To set the bend on a tube bender, the user turns a vertical screw with both hands on this bar. It passes through a 12.2 mm cross hole in the screw's 19 mm head and must slide there, so that it can be parked out of the way, yet never fall out. A 40 mm ball knob goes on each end; it has an M8 insert 12 mm deep, and its centre lies 17 mm beyond its flat face. The screw needs 36 N m at worst, and each hand should give no more than 200 N. Hands and dust wear its surface, and 2,000 are made a year.

At 200 N a hand, 36 N m needs the knob centres at least 180 mm apart. I make the 12 mm bar 215 mm long between its shoulders, which puts them 249 mm apart and brings the effort down to 145 N.

The worst bending comes with the bar slid fully to one side and one hand on the long end: 200 N × 213 mm over 170 mm³ is 251 MPa. 42CrMo4 carries that without a lasting bend.

Each end steps down to an M8 thread 11 mm long, so the knob seats on the shoulder before the thread bottoms in its 12 mm insert. A 2 mm relief, 6.2 mm in diameter, lets the thread run out there; 200 N at the knob's centre bends it with 145 MPa. The bar is turned and chromed, since it slides and is handled.

The part in OpenSCAD (millimetres):

```openscad
// T-bar.

$fn = 96;

CHAMFER = 1;
BAR_D = 12;
BAR_L = 215;
BAR_M = 8;  // thread in the knob's brass insert
KNOB_DEPTH = 12;
BAR_THREAD = KNOB_DEPTH - 1;
BAR_RELIEF_D = 6.2;
BAR_RELIEF_L = 2;

shoulder = BAR_L / 2;
tip = shoulder + BAR_THREAD;

// upper half of the profile, from the tip down to the shoulder
half = [
    [0, tip],
    [BAR_M / 2 - CHAMFER, tip],
    [BAR_M / 2, tip - CHAMFER],
    // thread relief
    [BAR_M / 2, shoulder + BAR_RELIEF_L],
    [BAR_RELIEF_D / 2, shoulder + BAR_RELIEF_L],
    [BAR_RELIEF_D / 2, shoulder],
    [BAR_D / 2, shoulder]
];

module bar() {
    rotate_extrude()
        polygon(concat(
            half,
            [for (i = [len(half) - 1 : -1 : 0]) [half[i][0], -half[i][1]]]
        ));
}

bar();
```
